Two shells form the nose block of a pocket quadcopter, in which a small camera tilts by hand from level to straight down; this is the lower one. All sizes start at the tilt axis, where the shells meet. The block hangs between two walls 16.2 mm apart, in open-topped slots 3.2 mm wide, with an O-ring of 1 mm cord squeezed on each side for friction. The body's wall stands 6.65 mm behind the axis and must stop the block when it looks straight down. The camera is 6.5 mm square and lies from 0.2 to 2.4 mm behind the axis, and a ribbon 6.5 mm wide leaves it to the rear. A round bezel, 7.2 mm across with an 8.6 mm flange, sits in the front face 6.05 mm ahead. The block shows and is silver; 100,000 lower shells are made a year.

The tilt decides the outline. With a square rear edge, 5.8 mm back and 6.6 mm down, the corner would sweep sqrt(5.8² + 6.6²) = 8.8 mm and hit the wall at 6.65. A heel radius of 5.5 mm lets it pass. At 90° the flat underside, 6.6 mm from the axis, comes against the wall and is the stop.

The shell is 14.6 mm wide, which leaves 0.8 mm a side and squeezes the 1 mm cords by 0.2. Half of each 3 mm trunnion is moulded on, so closing the shells completes the pivots.

It is moulded in ABS with 1.2 mm walls and then painted silver, with the trunnions, the seam and the pegs masked, since cement needs bare ABS. Ribs hold the camera from below and behind with 0.1 mm of play. Two tapered flat pegs, 0.6 by 1.1 mm and 1.6 mm high, locate the upper shell, and cement joins them. The seam runs through the lens axis, so the bezel's flange is trapped without a fastener, and a 0.4 mm recess at the rear lets the ribbon out.

The silver outside would show sink marks over thick ribs, so the camera's ribs are 0.6 mm thick at the top. Their draft brings them to 0.7 mm at the root, under 60% of the wall; ribs of 1.2 mm, as thick as the wall, would sink. Each peg stands on a like rib from the side wall, since a solid round of 3.4 mm under it would be nearly three times the wall and run into the rear corner. That is why the pegs are flat. Across its corners a peg measures sqrt(0.6² + 1.1²) = 1.25 mm, so it enters the 1.4 mm hole in the upper shell with 0.07 mm to spare all round.

CAD program (CadQuery, mm):

```python
"""Camera lower shell."""

import math

import cadquery as cq

DRAFT = 0.6  # degrees, on walls along the pull
WALL = 1.0
EDGE_R = 0.6  # round the front edge away from the seam
BLOCK_HALF, BLOCK_FRONT, BLOCK_BACK, BLOCK_LOW, BLOCK_HEEL_R, SHELL_WALL = 7.3, -6.05, 5.8, -6.6, 5.5, 1.2
PIVOT_D, PIVOT_OUT = 3, 9.2
BEZEL_D = 7.2
MODULE = 6.5
MODULE_FRONT = 0.2
MODULE_BACK = 2.4
SHELL_PEG = (5.2, 3.4)
PEG_L = 1.1  # the flat peg that enters the upper shell, as thick as its rib
RIB_T = 0.6  # at the top; the draft brings it to 0.7 at the root, thin enough to leave no sink mark


def drafted_block(length, width, height, center, taper):
    """A block from a rectangle at center, up or down by height; a positive taper narrows it."""
    grow = -2 * abs(height) * math.tan(math.radians(taper))
    return (
        cq.Workplane("XY", origin=center)
        .rect(length, width)
        .workplane(offset=height)
        .rect(length + grow, width + grow)
        .loft(ruled=True)
    )


def shell_half(inset):
    """The lower half of the nose block as a plain solid, from the seam down, drawn in by inset."""
    return (
        drafted_block(
            2 * (BLOCK_HALF - inset),
            BLOCK_BACK - BLOCK_FRONT - 2 * inset,
            BLOCK_LOW + inset,
            (0, (BLOCK_FRONT + BLOCK_BACK) / 2, 0),
            DRAFT,
        )
        .faces("<Z")
        .edges(">Y")
        .fillet(BLOCK_HEEL_R - inset)
    )


def make_camera_lower_shell():
    outside = shell_half(0).faces("<Z").edges("<Y").fillet(EDGE_R)
    room = shell_half(SHELL_WALL)

    # half trunnions
    trunnions = (
        cq.Workplane("YZ")
        .moveTo(-PIVOT_D / 2, 0)
        .threePointArc((0, -PIVOT_D / 2), (PIVOT_D / 2, 0))
        .close()
        .extrude(PIVOT_OUT, both=True)
    )
    shell = outside.union(trunnions).cut(room)

    # cradles for the camera module, and the pegs' ribs
    for side in (-1, 1):
        x = side * (MODULE / 2 - WALL)
        back = drafted_block(RIB_T, 4, BLOCK_LOW, (x, MODULE_BACK + 0.1 + 2, 0), -DRAFT)
        under = drafted_block(RIB_T, 3, -3, (x, MODULE_FRONT - 0.3 + 1.5, -(MODULE / 2 + 0.1)), -DRAFT)
        # a rib from the side wall carries the peg
        rib = drafted_block(2.4, RIB_T, BLOCK_LOW, (side * SHELL_PEG[0], SHELL_PEG[1], 0), -DRAFT)
        for fitting in (back, under, rib):
            shell = shell.union(fitting.intersect(outside))

    bezel = (
        cq.Workplane("XZ", origin=(0, BLOCK_FRONT, 0))
        .circle(BEZEL_D / 2 + 0.05)
        .extrude(SHELL_WALL + 0.2, both=True)
    )
    # the ribbon's way out
    ribbon = cq.Workplane("XY", origin=(0, BLOCK_BACK, 0)).box(MODULE + 0.5, 2 * (BLOCK_BACK - MODULE_BACK), 0.8)
    shell = shell.cut(bezel).cut(ribbon)

    for side in (-1, 1):
        shell = shell.union(drafted_block(PEG_L, RIB_T, 1.6, (side * SHELL_PEG[0], SHELL_PEG[1], 0), 3))
    return shell


result = make_camera_lower_shell()
```
